Four cranks in each humanoid robot, 200 a year, turn the ankle drives' torque of up to 50 N m into a push or pull on a rod to the foot. From the drive's output face, which has a 17.96 mm spigot 2 mm high, six M3 threads on a 31 mm circle (first at 30° from the crank's direction) and a 3 mm pin on that circle at 0°, the rod's ball joint lies 40 mm out from the axis with its middle 20 mm above the face. The ball is 12 mm wide and held by an M6 x 20 screw; the rod's eye, 26 mm across and 6 mm thick, tilts round it and sweeps over the drive.

With the rod square to the crank, its force is 50 / 0.04 = 1,250 N. It acts 20 mm above the output's face, so it twists the crank as well as bending it.

The crank is an 8 mm plate that tapers from a 20 mm radius round the output to 6 mm at the rod. Seen from the plate's middle, the force has an arm of 16 mm, a twist of 20 N m. Beside the boss the plate is 17 mm wide, and the shear is about 20,000 / (0.25 x 17 x 8²) = 74 MPa. Aluminium 7075 bears several times that, which leaves room for the higher force when the rod stands aslant. It is milled from plate.

A boss 6 mm high lifts the ball to its place and keeps the rod off the plate. It is only 12 mm across, so the eye can tilt over it. The M6 thread runs through boss and plate.

An 18 mm bore centres the crank on the spigot. The M3 heads are sunk, because the rod sweeps over them.

The part in CadQuery (millimetres):

```python
"""Ankle crank."""

import math
import cadquery as cq

ANKLE_CRANK = 40
CLEAR = {2: 2.4, 2.5: 2.9, 3: 3.4, 4: 4.5, 5: 5.5, 6: 6.6}
COUNTERBORE = {2: 4.2, 2.5: 5.2, 3: 6.2, 4: 7.6, 5: 9.2, 6: 10.6}
LEAD_IN = 0.3  # chamfer on seats and spigots
CLOCK_LOOSE = 3.03

# Ankle drive
FLANGE = 37
PILOT = 18
OUTPUT = (3, 31, 6)  # thread, circle, count

ANKLE_CRANK_THICK = 8
BALL_SCREW = 6
CRANK_BOSS, CRANK_BOSS_HIGH = 12, 6  # the bearing's seat on an ankle crank, which holds the rod clear of crank, drives and thigh guard


def polar(radius, angle, centre=(0, 0)):
    return centre[0] + radius * math.cos(math.radians(angle)), centre[1] + radius * math.sin(math.radians(angle))


def sunk(thread):
    return thread + 0.2


seat = ANKLE_CRANK_THICK + CRANK_BOSS_HIGH
thread, circle, count = OUTPUT
hub_r, boss_r = FLANGE / 2 + 1.5, CRANK_BOSS / 2
rod = (ANKLE_CRANK, 0)
normal = math.degrees(math.acos((hub_r - boss_r) / ANKLE_CRANK))  # of the straight flanks

# Crank arm with the boss for the rod
part = (
    cq.Workplane("XY")
    .moveTo(*polar(hub_r, normal))
    .threePointArc((-hub_r, 0), polar(hub_r, -normal))
    .lineTo(*polar(boss_r, -normal, rod))
    .threePointArc((ANKLE_CRANK + boss_r, 0), polar(boss_r, normal, rod))
    .close()
    .extrude(ANKLE_CRANK_THICK)
)
boss = (
    cq.Workplane("XY", origin=(ANKLE_CRANK, 0, ANKLE_CRANK_THICK))
    .circle(boss_r)
    .extrude(CRANK_BOSS_HIGH)
)
part = part.union(boss)

# Pilot bore with a lead-in on the drive's side
outer = cq.Workplane("XY", origin=(0, 0, ANKLE_CRANK_THICK))
part = part.copyWorkplane(outer).hole(PILOT)
part = (
    part.faces("<Z")
    .edges(cq.selectors.NearestToPointSelector((0, 0, 0)))
    .chamfer(LEAD_IN)
)

# Screw holes and pin hole
part = (
    part.copyWorkplane(outer)
    .polarArray(circle / 2, 180 / count, 360, count)
    .cboreHole(CLEAR[thread], COUNTERBORE[thread], sunk(thread))
)
part = part.copyWorkplane(outer).pushPoints([(circle / 2, 0)]).hole(CLOCK_LOOSE)

# Ball screw
part = part.copyWorkplane(cq.Workplane("XY", origin=(ANKLE_CRANK, 0, seat))).hole(BALL_SCREW)

result = part
```
